- Closes the pressure side of a wastegate actuator's can and takes in the boost air.
- Datum: the plane that presses on the diaphragm's bead, on the axis. The bead lies between 52 and 55.8 mm diameter.
- Shell: an upright rim, 59 mm inside, is rolled inward over the cap to 54 mm. A groove beside the rim, 2.1 mm below the datum, is there to set the bead's squeeze, metal on metal.
- Diaphragm: a rubber ring, 22 to 32 mm across, must rest against the cap 3.3 mm above the datum. Air from the middle must still reach the fold, which begins at 42.6 mm. Inside the resting ring, the diaphragm's face lies 0.25 mm above the datum, and the cap must stay clear of it.
- Inlet: a 6 mm steel tube on the axis, joined leak-tight and able to take a hose's tug. The tube bends over, so the hose pulls sideways, 18 mm above the tube's foot.
- 3 bar, 160 °C, salt spray.
- 50,000 caps a year.

I draw the cap from one sheet of 1.2 mm DC01. A skirt of 58.9 mm diameter fits the shell's rim with 0.1 mm of play and reaches down 2.1 mm to the groove. It is coined to height, so the crimp can't change the squeeze.

The dome is 44.5 mm across and gives the rubber ring its flat stop at 3.3 mm. That ring would shut off the air, so three ribs are embossed across it, 120 degrees apart. Under each is a channel 0.7 mm deep. Together they open about 14 mm², more than the 9.6 mm² of the 3.5 mm inlet port.

For the tube, an 18 mm boss is drawn up and its middle turned back down into a socket, 6.1 mm wide and 4 mm deep. This gives a brazed lap and a floor for the tube to stand on without a separate fitting. Between the radii at mouth and floor, 1.6 mm of the lap is parallel. That is 30 mm² of braze. A sideways tug of 100 N, 18 mm above the floor, bends the joint with 1.8 Nm and shears the lap by at most 1,800 / (π × 3² × 1.6) = 40 MPa. Copper braze in steel holds over 100 MPa. The socket's underside, 1.8 mm above the datum, clears the resting diaphragm by 1.55 mm. The port is pierced in that floor. Zinc plating follows the brazing.

The part in CadQuery (millimetres):

```python
"""Cap."""

import math
import cadquery as cq

SHEET = 1  # thickness of the shell, not of the cap
CRISP = SHEET / 2
ROUND = 2 * SHEET
FIT = 0.1  # on the diameter: the gap that the braze fills, and the cap's play in the shell's rim
DOME_D, DOME_FOOT, BOSS_D, BOSS_TOP = 44.5, 1.2, 18, 15.5
RIBS, RIB_ANGLE, RIB_W, RIB_REACH, RIB_SLOPE, RIB_R = 3, 53, 9.5, 21.5, 45, 1.8
CAP_T, DOME_H, BOSS_H, RIB_H, SOCKET_H, PORT_D = 1.2, 3.3, 2.5, 0.7, 4, 3.5
TUBE_D = 6
SOCKET_D = TUBE_D + FIT
CRIMP_D = 61
CAP_D = CRIMP_D - 2 * SHEET - FIT
SKIRT_H = 2.1
SOCKET_Z = DOME_H + BOSS_H - SOCKET_H  # the underside of the socket above the cap's flange
CAP_PATH = [
    (0, SOCKET_Z, 0), (SOCKET_D / 2 + CAP_T, SOCKET_Z, 1.5 * CAP_T), (SOCKET_D / 2 + CAP_T, DOME_H + BOSS_H, CAP_T / 2),
    (BOSS_TOP / 2, DOME_H + BOSS_H, ROUND), (BOSS_D / 2, DOME_H, ROUND),
    (DOME_D / 2 - CAP_T, DOME_H, ROUND - CAP_T), (DOME_D / 2 - CAP_T, 0, CAP_T + DOME_FOOT),
    (CAP_D / 2 - CAP_T, 0, CAP_T / 2), (CAP_D / 2 - CAP_T, -SKIRT_H, 0)]


def beside(path, distance):
    """The path that runs at this distance on the left of another."""
    ways = [math.atan2(b[1] - a[1], b[0] - a[0]) for a, b in zip(path, path[1:])]
    for (r, z, corner), before, after in zip(path, [ways[0], *ways], [*ways, ways[-1]]):
        half = math.remainder(after - before, math.tau) / 2
        mitre = distance / math.cos(half)
        yield r - mitre * math.sin(before + half), z + mitre * math.cos(before + half), corner - distance * math.copysign(1, half)


def outline(plane, path):
    """Closed outline through points (x, y, corner radius); it starts at a sharp corner."""
    sketch = cq.Workplane(plane).moveTo(*path[0][:2])
    for (x0, y0, _), (x, y, corner), (x1, y1, _) in zip(path, path[1:], [*path[2:], path[0]]):
        if corner > 0:
            before, after = math.atan2(y - y0, x - x0), math.atan2(y1 - y, x1 - x)
            trim = corner * abs(math.tan((after - before) / 2))
            sketch = sketch.lineTo(x - trim * math.cos(before), y - trim * math.sin(before)).tangentArcPoint(
                (x + trim * math.cos(after), y + trim * math.sin(after)), relative=False)
        else:
            sketch = sketch.lineTo(x, y)
    return sketch.close()


def wall(path, thickness):
    """Section of an even wall on the left of a path with round corners."""
    far = list(beside(path, thickness))
    return outline("XZ", [*path, *reversed(far)])


def ribs(inset):
    """The cap's radial ribs; inset by the cap's thickness, the channels under them, which lead the air over the resting diaphragm."""
    foot, side = DOME_H + RIB_H - inset, inset * math.tan(math.radians(RIB_SLOPE / 2))
    top, run = foot + CAP_T, CAP_T / math.tan(math.radians(RIB_SLOPE))
    reach, half_w, corner = RIB_REACH - side, RIB_W / 2 - side, RIB_R - inset
    disc = outline("XZ", [(0, foot, 0), (reach, foot, 0), (reach - run, top, corner), (0, top, 0)]).revolve(
        360, (0, 0), (0, 1))
    bar = outline("YZ", [
        (-half_w, foot, 0), (half_w, foot, 0), (half_w - run, top, corner), (run - half_w, top, corner)]).extrude(DOME_D)
    rib = disc.intersect(bar).cut(cq.Workplane("XY").circle(BOSS_D / 2 - side).extrude(DOME_D))
    return cq.Workplane("XY").polarArray(0, RIB_ANGLE, 360, RIBS).eachpoint(rib.val())


cap = (
    wall(CAP_PATH, CAP_T)
    .revolve(360, (0, 0), (0, 1))
    .faces("<Z").edges(cq.selectors.RadiusNthSelector(-1)).fillet(CRISP)
    .union(ribs(0))
    .cut(ribs(CAP_T))
    .faces(">Z").workplane(origin=(0, 0, 0)).hole(PORT_D)
)

result = cap
```
